Held objects press on this cover, which closes the palm side of a prosthetic hand over its finger drives. The datum is the centre of the hand's base, with X to the thumb, Y to the back and Z to the fingers. The cover meets a back cover at Y = 1 and lands on the chassis plate at Y = 10.6, where 2.2 mm tapping screws arrive from behind at X, Z = -3.5, 66 and -22.5, 12.5. Gear wheels behind it reach to Y = -18, and a chassis deck from X = -44 to 35 comes forward to Y = -13 above Z = 64. The thumb comes out through an oval of 47 x 34 mm centred at 20.3, -18.6, 27.8, which faces the palm, turned 18 degrees to the thumb, its long axis rising at 54 degrees towards thumb and fingers; a rubber boot with a bead 2.2 mm wide must hold round it. The thumb's 2 mm lead passes near 15, -18, 43. Sweat and rain reach it, and 200 are needed a year.

The cover is a curved shell with posts, a collar and a clip on it, and 200 a year don't pay for a mould with slides. I sinter it in PA12 with a 1.6 mm wall and give it a soft-touch paint for grip.

Two 5.8 mm posts reach back to the chassis plate and take the tapping screws in 1.7 mm holes. No screw head shows in the palm.

Round the thumb's opening stands a collar 1.4 mm thick, with a lip of 2.5 mm above it. Together they make a groove 2.2 mm wide and 1.1 mm deep, where the boot's bead can be tied and later taken off without glue.

The upper edge is cut back 0.3 mm clear of the deck, and the corners beside the deck stand up to close the gap. The clip has a 2.1 mm bore and an open side, so the lead is pressed in. It bites about 1.4 mm deep into the edge of the thumb's opening, which leaves the bore clear of the wall. Only 1 mm nearer the opening's centre it would bite at most 0.4 mm deep, on about 2 mm² of nylon, and could snap off when the lead is pressed in or pulled. Eight curved grooves, 0.6 mm deep, cross the palm.

The model, in FreeCAD:

```python
"""Palm cover."""

import math
import FreeCAD as App
import Part
from FreeCAD import Vector

NY = Vector(0, -1, 0)


def polar(r, angle, centre=(0, 0)):
    return centre[0] + r * math.cos(math.radians(angle)), centre[1] + r * math.sin(math.radians(angle))


DRILL_POINT = 140
FAR = 150
COVER_WALL = 1.6
SEAM_Y = 1
CROWN_AT = (20, -80)
CROWN_R = 161
CORNER_RISE, CORNERS_FROM = 2.2, (-41, 36)  # the palm cover's corners stand up beside the deck
RIBS, RIB_PITCH, GROOVE_W, GROOVE_DEPTH = 8, 5.2, 1.4, 0.6
PLATE_FRONT = 10.6
PLATE_BACK = 16
DECK_LEFT = -44
DECK_RIGHT = 35
DECK_FRONT = -13
DECK_R = 4
CLIP = App.Placement(Vector(14.4, -18, 44.3), App.Rotation(Vector(2, 1, 0), Vector(), Vector(-1, 2, 0.6), "ZXY"))
CLIP_L, CLIP_BORE = 3.4, 2.1  # bites 1.4 into the opening's edge
PALM_SCREWS = [(-3.5, 66), (-22.5, 12.5)]
PALM = [(0.5, -27, 26.5, -26, 26, 2, 3), (5, -31, 29, -26, 26, 2.2, 3), (15, -37, 33, -25, 26.5, 2.8, 3), (24, -41, 36.5, -24.5, 27, 4.4, 3),
        (38, -44.5, 39.5, -22, 27, 5, 3), (55, -49, 41, -18.5, 27, 4, 3), (66, -50.5, 41.5, -17.5, 26, 4, 3), (78, -49, 41.5, -17, 23.5, 4, 3), (88, -47, 41, -16.5, 22, 4, 3)]
OPENING = (23.5, 17.2)  # in the palm, for the thumb: X to the web, Z outward
OPENING_AT = App.Placement(
    Vector(20.3, -18.6, 27.8),
    App.Rotation(Vector(0, 0, 1), 18) * App.Rotation(Vector(1, 0, 0), 88) * App.Rotation(Vector(0, 0, 1), 54))
SEAT_HOOPS, SEAT_FLOOR, SEAT_ROOM = [(0, 1.4, 0, 2.2), (0, 2.5, 2.2, 3.1)], 1, 4.7  # the palm cover's collar and lip
BEAD_TIE = (3.5, 4.3, 0.3, 2.1)


def outline(*corners):
    """A polygon of corners (u, v)."""
    return Part.Face(Part.makePolygon([Vector(u, v, 0) for u, v in corners + corners[:1]]))


def disc(centre, r):
    return Face_from_edge(Part.Circle(Vector(*centre, 0), Vector(0, 0, 1), r).toShape())


def Face_from_edge(edge):
    return Part.Face(Part.Wire([edge]))


def along_y(face, y0, y1):
    """An outline in X and Z, drawn out along Y."""
    face = face.rotated(Vector(0, 0, 0), Vector(1, 0, 0), 90).translated(Vector(0, y0, 0))
    return face.extrude(Vector(0, y1 - y0, 0))


def point_length(d):
    return d / 2 / math.tan(math.radians(DRILL_POINT / 2))


def drill(at, along, d, depth):
    """A drilled hole with its point."""
    point = Part.makeCone(d / 2, 0, point_length(d), at + along * depth, along)
    return Part.makeCylinder(d / 2, depth, at, along).fuse(point)


def spline(points, start, end):
    """A cubic spline through points at unit steps, with the given derivatives at its ends."""
    last = len(points) - 1
    poles = list(points)
    for _ in range(60):
        poles[0] = (points[0] * 3 + start - poles[1]) * 0.5
        for k in range(1, last):
            poles[k] = (points[k] * 6 - poles[k - 1] - poles[k + 1]) * 0.25
        poles[last] = (points[last] * 3 - end - poles[last - 1]) * 0.5
    poles = [points[0], points[0] + start * (1 / 3), *poles[1:last], points[last] - end * (1 / 3), points[last]]
    curve = Part.BSplineCurve()
    curve.buildFromPolesMultsKnots(poles, [4] + [1] * (last - 1) + [4], [float(k) for k in range(last + 1)], False, 3)
    return curve.toShape()


def section(z, x0, x1, y0, y1, n, mid):
    """A skin's outline at height z. n: 2 an ellipse, 3 full, 6 nearly square."""
    x, half, edges = (x0 + x1) / 2, (x1 - x0) / 2, []
    for high, way in ((y1 - mid, 1), (y0 - mid, -1)):
        turns = [k * math.pi / 200 for k in range(201)][::way]
        fine = [Vector(x + half * math.copysign(abs(math.cos(t)) ** (2 / n), math.cos(t)), mid + high * round(math.sin(t), 12) ** (2 / n), z) for t in turns]
        run = [0]
        for a, b in zip(fine, fine[1:]):
            run.append(run[-1] + (b - a).Length)
        between = []
        for k in range(1, 12):
            s = run[-1] * k / 12
            i = next(i for i in range(200) if run[i + 1] > s)
            between.append(fine[i] + (fine[i + 1] - fine[i]) * ((s - run[i]) / (run[i + 1] - run[i])))
        pace = Vector(0, math.copysign(run[-1] / 12, high), 0)
        edges.append(spline([fine[0], *between, fine[-1]], pace, pace * -1))
    return Part.Wire(edges)


def even(rows, count):
    """Rows at even steps, on curves that pass through the given ones without overshooting."""
    steps = [math.hypot(b[0] - a[0], max(abs(v - u) for u, v in zip(a[1:5], b[1:5]))) for a, b in zip(rows, rows[1:])]
    rates = [[(v - u) / h for u, v in zip(a, b)] for a, b, h in zip(rows, rows[1:], steps)]
    slopes = [rates[0], *([2 * p * q / (p + q) if p * q > 0 else 0 for p, q in zip(a, b)] for a, b in zip(rates, rates[1:])), rates[-1]]
    out = []
    for i in range(count):
        s, k = i * sum(steps) / (count - 1), 0
        while k < len(steps) - 1 and s > steps[k]:
            s, k = s - steps[k], k + 1
        t, h = s / steps[k], steps[k]
        out.append([(1 + 2 * t) * (1 - t) ** 2 * a + t * (1 - t) ** 2 * h * p + t * t * (3 - 2 * t) * b + t * t * (t - 1) * h * q
                    for a, b, p, q in zip(rows[k], rows[k + 1], slopes[k], slopes[k + 1])])
    return out


def skin(rows, wall=0, past=1, count=20):
    """A smooth solid through rows, or the room that lies a wall inside it. A room runs past its open ends."""
    def slope(k, i):
        a, b = rows[max(k - 1, 0)], rows[min(k + 1, len(rows) - 1)]
        return (b[i] - a[i]) / (b[0] - a[0])

    inside = [(r[0], *(r[i] + wall * math.hypot(1, slope(k, i)) * (1 if i % 2 else -1) for i in range(1, 5)), *r[5:]) for k, r in enumerate(rows)]
    if wall:
        inside[0] = (inside[0][0] - past, *inside[0][1:])
        inside[-1] = (inside[-1][0] + past, *inside[-1][1:])
    return Part.makeLoft([section(*r) for r in even(inside, count)], True, False, False, 8)


def on_oval(oval, angle, out=0):
    u, v = polar(1, angle)
    r = 1 / math.hypot(u / (oval[0] + out), v / (oval[1] + out))
    return Vector(*polar(r, angle), 0)


def round_oval(oval, out=0):
    return [on_oval(oval, angle, out) for angle in range(90, 450, 10)]


def loop(points):
    """A smooth closed line through points, in two runs."""
    twice = points + points
    quarter = len(points) // 4
    return Part.Wire([spline(twice[a:b + 1], *((twice[k + 1] - twice[k - 1]) * 0.5 for k in (a, b)))
                      for a, b in ((0, quarter), (quarter, len(points)))])


def oval_block(oval, out, z0, z1):
    """A block in the opening's frame, put in its place."""
    face = Part.Face(loop(round_oval(oval, out))).translated(Vector(0, 0, z0))
    return face.extrude(Vector(0, 0, z1 - z0)).transformed(OPENING_AT.toMatrix())


def hoop(oval, inner, outer, z0, z1):
    return oval_block(oval, outer, z0, z1).cut(oval_block(oval, inner, z0, z1))


def deck_block(gap, z0, z1):
    block = Part.makeBox(DECK_RIGHT - DECK_LEFT + 2 * gap, PLATE_BACK - DECK_FRONT + gap, z1 - z0,
                         Vector(DECK_LEFT - gap, DECK_FRONT - gap, z0))
    corners = [e for e in block.Edges
               if abs(e.CenterOfMass.z - (z0 + z1) / 2) < 1e-3 and e.CenterOfMass.y < 0]
    return block.makeFillet(DECK_R, corners)


room = skin(PALM, COVER_WALL, past=0.2)
room = room.common(along_y(disc(CROWN_AT, CROWN_R - COVER_WALL), -FAR, FAR))
room = room.cut(oval_block(OPENING, SEAT_ROOM + SEAT_FLOOR, -SEAT_FLOOR, 12))

rings = []
for k in range(1, RIBS + 1):
    ring = along_y(disc(CROWN_AT, CROWN_R - k * RIB_PITCH + GROOVE_W), -4, -34)
    rings.append(ring.cut(along_y(disc(CROWN_AT, CROWN_R - k * RIB_PITCH), -4, -34)))
grooves = Part.makeCompound(rings)
grooves = grooves.common(along_y(outline((-60, 10), (0, 10), (2, 50), (14, 63), (60, 63), (60, 90), (-60, 90)), -FAR, 0))
grooves = grooves.cut(skin(PALM, GROOVE_DEPTH))

posts = Part.makeCompound([along_y(disc(at, 2.9), PLATE_FRONT, PLATE_FRONT - FAR) for at in PALM_SCREWS])
posts = posts.common(skin(PALM, 1))

cover = oval_block(OPENING, BEAD_TIE[0], -12, 0)  # plinth of the boot's seat
cover = cover.common(Part.makeBox(2 * FAR, 2 * FAR, FAR, Vector(-FAR, -FAR, PALM[0][0])))
cover = cover.fuse(skin(PALM)).removeSplitter()

step = Part.makeBox(CORNERS_FROM[1] - CORNERS_FROM[0], 2 * FAR, FAR, Vector(CORNERS_FROM[0], -FAR, 0))
step = step.cut(along_y(disc(CROWN_AT, CROWN_R), -2 * FAR, 2 * FAR))
crown = along_y(disc(CROWN_AT, CROWN_R + CORNER_RISE), SEAM_Y - 0.15, SEAM_Y - 0.15 - FAR).cut(step)
cover = cover.common(crown)

cover = cover.cut(room)
cover = cover.cut(deck_block(0.3, 64, FAR))
cover = cover.cut(grooves)
cover = cover.cut(oval_block(OPENING, SEAT_ROOM, 0, 12))
cover = cover.cut(oval_block(OPENING, 0, -8, 0))

# clip for the thumb's lead
clip = Part.makeCylinder(CLIP_BORE / 2 + 1.6, CLIP_L, Vector(0, 0, -CLIP_L / 2))
clip = clip.cut(Part.makeCylinder(CLIP_BORE / 2, CLIP_L, Vector(0, 0, -CLIP_L / 2)))
clip = clip.cut(Part.makeBox(4, 1, CLIP_L, Vector(0, -0.5, -CLIP_L / 2)))
clip = clip.rotated(Vector(0, 0, 0), Vector(0, 0, 1), 45).transformed(CLIP.toMatrix())

for sizes in SEAT_HOOPS:
    cover = cover.fuse(hoop(OPENING, *sizes))
cover = cover.fuse(posts)
cover = cover.fuse(clip).removeSplitter()
for x, z in PALM_SCREWS:
    cover = cover.cut(drill(Vector(x, PLATE_FRONT, z), NY, 1.7, 9))

result = cover
Part.show(result)
```
